When a waffle baker's grid is off for washing, this part keeps the heater unit, about 0.6 kg, in its cast housing. Take the face of the housing's central boss as datum. A 1 mm steel bridge with a 12.5 mm hole lies on that face and has to be centred within 0.2 mm. The boss is tapped M12 × 1.5 from 3.5 mm deep to its far end at 16 mm, where a hand knob seats and must not touch this part. The knob's 6.35 mm stud runs through the middle. On the near side, the grid's hub ends 5 mm in front of the boss, and the fitting goes in through a 25 mm hole 9.5 mm in front. The housing gets hot and greasy. Four go into each baker, 8,000 a year.

The stud has to pass through the same thread that holds the heater unit, so this is a hollow screw: M12 × 1.5 outside, with a 7 mm bore. In stainless 304 it resists heat and grease, and at 8,000 a year it can be cold-headed with a rolled thread, which wastes little metal.

The hexagon is 17 mm across flats, 19.6 mm over its corners, and passes the 25 mm hole. At 3 mm high it stays 1 mm clear of the grid's hub.

Clearance under a plain head would let the bridge sit up to 0.75 mm off centre on the 11 mm neck. A short cone under the head, 12.3 mm at its wide end, pulls the 12.5 mm hole to within 0.1 mm as the screw goes home.

The shank is 16.5 mm long. It engages 12 mm of thread and ends 0.5 mm short of the knob's seat.

The part in OpenSCAD (millimetres):

```openscad
/*
Fitting. z = 0 is the underside of the head, 1 mm in front of the boss's face; the shank runs along +z into the boss.
*/

$fn = 96;

FITTING_D = 12;
FITTING_L = 16.5;
FITTING_AF = 17;
FITTING_HEAD = 3;
FITTING_BORE = 7;
FITTING_BLANK = 11;
FITTING_NECK = 3.5;
// under the head: it centres the bridge's 12.5 mm hole
FITTING_CONE = 12.3;
FITTING_CONE_L = 1.2;

bore = FITTING_BORE / 2;
neck = FITTING_BLANK / 2;
eps = 0.01;

module body() {
    rotate_extrude()
        polygon([
            [0, -eps],
            [FITTING_CONE / 2, -eps],
            [FITTING_CONE / 2, 0],
            [neck, FITTING_CONE_L],
            [neck, FITTING_NECK],
            [FITTING_D / 2, FITTING_NECK],
            [FITTING_D / 2, FITTING_L],
            [0, FITTING_L],
        ]);
}

module head() {
    translate([0, 0, -FITTING_HEAD])
        cylinder(h = FITTING_HEAD, d = FITTING_AF / cos(30), $fn = 6);
}

difference() {
    union() {
        body();
        head();
    }
    translate([0, 0, -FITTING_HEAD - eps])
        cylinder(h = FITTING_HEAD + FITTING_L + 2 * eps, r = bore);
}
```
